Design the body of a hand-held vacuum pump, which the palm pushes while the fingers pull a trigger; 30,000 a year. Zero is the back of the neck on the pump's axis, x forward, y towards the little finger. A 7.5 × 14 mm rod slides 28 mm along the axis. The trigger lies at x = -23 to -39 and y = -24.5 to 46 at rest, and its end at y = -24.5 needs a straight guide back to x = -58. A spring, 20 mm outside and 21.5 mm long at full stroke, pushes a 26.3 mm piston ring that must stop at x = 24. The barrel's collar seats at x = 13, with a 32.4 mm bore and an internal thread of 31.2 mm crest, 3 mm pitch and 1.5 turns from x = 15; its bore begins at x = 24.4. The palm may lie up to 80 mm behind the fingers, which rest at x = -30. A hard squeeze is 200 N.

The palm and the neck must be joined round the trigger, so the frame is a closed loop, injection moulded in ABS and parted in its middle plane.

The band is 19.5 mm wide and 2.8 mm thick at its edges, crowned to 4.3 mm for the hand. The palm bar has a second wall about 10 mm inside the first, tied by a 2.4 mm web: stiff, without a thick lump that would sink. Its back lies at about x = -100, so the hand opens 70 mm. Both arms flare into the neck, and blind holes core out the thick roots.

The neck has a 30.8 mm spigot with a low, round thread of 32.2 mm crest, which engages the collar by 0.5 mm a side. Inside, eight ribs centre the spring and end at x = 24 to stop the piston. The window is 8 × 14.5 mm, 0.25 mm clear of the rod a side. Stress at 200 N is estimated at 25 MPa, to be tested.

The part in build123d (millimetres):

```python
"""Grip frame."""

from math import radians, tan
from build123d import *

DRAFT = 1  # degrees
BORE_DRAFT = 0.55  # the spring's pocket and its ribs
GRIP_H, BAND_T, BAND_CROWN, PALM_WALL = 19.5, 2.8, 1.3, 2
WEB_T = 2.4
HEEL_Y, TOP_Y = 49.5, -26.5
BAND_PATH = [(7.5, 13), (-15.5, HEEL_Y, 17), (-99.5, HEEL_Y, 8), (-98, 18, 70), (-89.5, -5, 15), (-90.5, TOP_Y, 11), (1.5, TOP_Y, 13), (10, -13)]
PALM_PATH = [(-82, HEEL_Y), (-88.5, 42, 14), (-87.5, 15, 70), (-81.5, -5, 20), (-81.5, -20, 8), (-74, TOP_Y)]
FLARES = [[BAND_PATH[0], (1, 6), (-0.5, 18, 30), (-12.5, 43), (-11.5, 43)], [BAND_PATH[-1], (1, -6), (-0.5, -24.7, 6), (-24, TOP_Y + 1), (-3, TOP_Y), (4, -22.5)]]
ROOT_R, ROOT_CORES = 3, [(3.2, 17.6, 3), (3.6, -18.8, 4.2)]  # x, y and diameter of the holes that core the flares from below
NECK_D, NECK_L = 36.2, 13
SHOULDER_CONE = 0.2  # draft of the shoulder that the barrel is screwed against
NECK_FLOOR, NECK_BORE, SPIGOT_D, SPIGOT_END = 2.5, 27.4, 30.8, 24
PUMP_THREAD_D, PUMP_PITCH, PUMP_TURNS, PUMP_THREAD_X = 32.2, 3, 1.5, 15
PUMP_FORM = (0.5, 54, 0.7)  # low and round, so that the barrel rides off its core
STOP_RIBS, STOP_RIB_T = 8, 1.8
SLIDE_PLAY = 0.25  # a side, of the rod in its window
ROD_W = 7.5
TRIGGER_H = 14
COLLAR_THREAD_D = 31.2
SPRING_OD = 20


def path(corners, close=False):
    """Straight lines and arcs through corners (x, y) or (x, y, radius)."""
    radii = [c[2] if len(c) > 2 else 0 for c in corners]
    with BuildLine() as line:
        FilletPolyline([c[:2] for c in corners], radius=radii if close else radii[1:-1], close=close)
    return line.wire()


def section(*corners):
    """Half of a round piece's section, from corners (r, z) or (r, z, radius)."""
    return Plane.XZ * Face(path(corners, close=True))


def taper(length, angle=DRAFT):
    return length * tan(radians(angle))


def ridge(root_d, crest_d, form, lead, angle):
    """So many degrees of a right-hand ridge from root_d to crest_d, outside or inside, with a rounded crest."""
    crest, flank, radius = form
    half = crest / 2 + taper(abs(crest_d - root_d) / 2, flank)
    profile = section((root_d / 2, -half), (crest_d / 2, -crest / 2, radius), (crest_d / 2, crest / 2, radius), (root_d / 2, half))
    with BuildPart() as turn:
        sweep(profile, Edge.make_helix(lead, lead * angle / 360, root_d / 2), is_frenet=True)
    return turn.part


def thread(root_d, crest_d, form, pitch, turns, z):
    """A single-start thread from height z up, in half turns."""
    half_turn = ridge(root_d, crest_d, form, pitch, 180)
    return [Pos(0, 0, z + k * pitch / 2) * Rot(0, 0, 180 * k) * half_turn for k in range(round(2 * turns))]


def flank_gap(male_d, female_d, form):
    """Along the axis, from an outside ridge to the inside ridge that bears on it."""
    return form[0] + taper((male_d - female_d) / 2, form[1]) + 0.02


h, band = GRIP_H / 2, path(BAND_PATH)
neck, bore = NECK_D / 2, NECK_BORE / 2
across = lambda line: Plane(line @ 0, x_dir=Vector(0, 0, 1).cross(line % 0), z_dir=line % 0)
with BuildPart() as frame:
    # Loop: crowned outside, drafted inside
    with BuildSketch(across(band)) as strip:
        with BuildLine():
            ThreePointArc((-BAND_T / 2, -h), (-BAND_T / 2 - BAND_CROWN, 0), (-BAND_T / 2, h))
            Polyline((-BAND_T / 2, h), (BAND_T / 2, h), (BAND_T / 2 + taper(h), 0), (BAND_T / 2, -h), (-BAND_T / 2, -h))
        make_face()
        fillet(strip.vertices().filter_by(lambda v: abs(v.Y) > 1), 0.6)
    sweep(path=band)
    for corners in FLARES:
        with BuildPart(mode=Mode.PRIVATE) as flare:
            extrude(Face(path(corners, close=True)), h, dir=(0, 0, 1), taper=DRAFT)
            mirror(about=Plane.XY)
        add(flare.part)
    # Second wall of the palm bar, tied to the loop by a web
    palm, root, top = path(PALM_PATH), PALM_WALL / 2, h - 0.3
    with BuildSketch(across(palm)):
        tip = root - taper(top)
        Polygon((-root, 0), (-tip, -top), (tip, -top), (root, 0), (tip, top), (-tip, top), align=None)
    sweep(path=palm)
    with BuildSketch():
        add(Face(path(BAND_PATH, close=True)))
        add(Face(path([*PALM_PATH, (-120, TOP_Y - 20), (-120, HEEL_Y + 20)], close=True)), mode=Mode.INTERSECT)
    extrude(amount=WEB_T / 2, both=True)
    # Neck, with the threaded spigot and the spring's pocket
    axial = Rot(0, 90, 0)
    revolve(axial * section((0, -0.4), (neck, 0, 1), (neck, NECK_L), (SPIGOT_D / 2, NECK_L + SHOULDER_CONE), (SPIGOT_D / 2, SPIGOT_END), (0, SPIGOT_END)), Axis.X)
    fillet(frame.edges().filter_by(lambda e: NECK_FLOOR < e.center().X < NECK_L - 1 and abs(abs(e.center().Y) - neck) < 0.1 and e.length > h), ROOT_R)
    for x, y, d in ROOT_CORES:
        with BuildSketch(Plane.XY.offset(h - BAND_T)):
            with Locations((x, y)):
                Circle(d / 2 - taper(GRIP_H))
        extrude(amount=-GRIP_H - 2, taper=-DRAFT, mode=Mode.SUBTRACT)
    depth = SPIGOT_END - NECK_FLOOR
    revolve(axial * section((0, NECK_FLOOR), (bore, NECK_FLOOR, 0.8), (bore + taper(depth, BORE_DRAFT), SPIGOT_END), (0, SPIGOT_END)), Axis.X, mode=Mode.SUBTRACT)
    add([axial * turn for turn in thread(SPIGOT_D - 0.2, PUMP_THREAD_D, PUMP_FORM, PUMP_PITCH, PUMP_TURNS, PUMP_THREAD_X + flank_gap(PUMP_THREAD_D, COLLAR_THREAD_D, PUMP_FORM))])
    # Ribs that centre the spring and stop the piston
    with BuildSketch(Plane.YZ.offset(NECK_FLOOR)):
        with PolarLocations(SPRING_OD / 2 + 0.4, STOP_RIBS, 180 / STOP_RIBS):
            Rectangle(bore + 0.8 - SPRING_OD / 2 - 0.4, STOP_RIB_T, align=(Align.MIN, Align.CENTER))
    extrude(amount=depth, taper=BORE_DRAFT)
    # Window that guides the rod
    with BuildSketch(Plane.YZ.offset(NECK_FLOOR)):
        Rectangle(ROD_W + 2 * SLIDE_PLAY, TRIGGER_H + 2 * SLIDE_PLAY)
    extrude(amount=-NECK_FLOOR - 1, mode=Mode.SUBTRACT)

result = frame.part
```
